A desk automaton stands on this part, which closes its box from below; 100 are needed a year. Measured from the table top and the box's centre, the box's underside lies at 11 mm and is 90 x 64 mm with 3 mm corner radii. Its corner columns have 2.5 mm pilot holes for M3 thread-forming screws, 10.2 mm deep, on a pattern of 74 x 48 mm. Inside, a cam passes 3.8 mm above the box's underside, so nothing may rise more than 3 mm into the box. It carries 160 g and a steadying hand, about 20 N, indoors. The buyer assembles it with a 2.5 mm hexagon key, and nothing may scratch the table.

The part has to fill 11 mm between table and box, and hide four screws. A solid block would waste plastic, so I take a 5 mm plate with the box's outline and four round feet, 12 mm across and 6 mm high, right under the columns. The load then goes straight down.

Each screw passes through its foot. A counterbore of 6.5 x 3.2 mm keeps the 3 mm head off the table and leaves 2.75 mm of wall round it. An M3 x 16 then has 7.8 mm to cross and 8.2 mm left for the column, 2 mm short of the pilot hole's end.

For 100 a year it is printed in PLA, plate on the bed and feet upward. The counterbores open upward, so nothing needs support. The top stays flat, clear of the cam.

CAD program (CadQuery, mm):

```python
"""Base."""

import cadquery as cq

CLEAR_D = 3.4
CBORE_D = 6.5
CBORE_DEPTH = 3.2
BOX_L = 90
BOX_W = 64
BOX_R = 3
BASE_T, FOOT_D, FOOT_H = 5, 12, 6
POST_PITCH_X = 74
POST_PITCH_Y = 48
CORNERS = [(i * POST_PITCH_X / 2, j * POST_PITCH_Y / 2) for j in (-1, 1) for i in (-1, 1)]

result = (
    cq.Workplane("XY", origin=(0, 0, FOOT_H))
    .box(BOX_L, BOX_W, BASE_T, centered=(True, True, False))
    .edges("|Z")
    .fillet(BOX_R)
    .faces("<Z")
    .workplane(origin=(0, 0, 0))
    .pushPoints(CORNERS)
    .circle(FOOT_D / 2)
    .extrude(FOOT_H)
    .faces("<Z")
    .workplane(origin=(0, 0, 0))
    .pushPoints(CORNERS)
    .cboreHole(CLEAR_D, CBORE_D, CBORE_DEPTH)
)
```
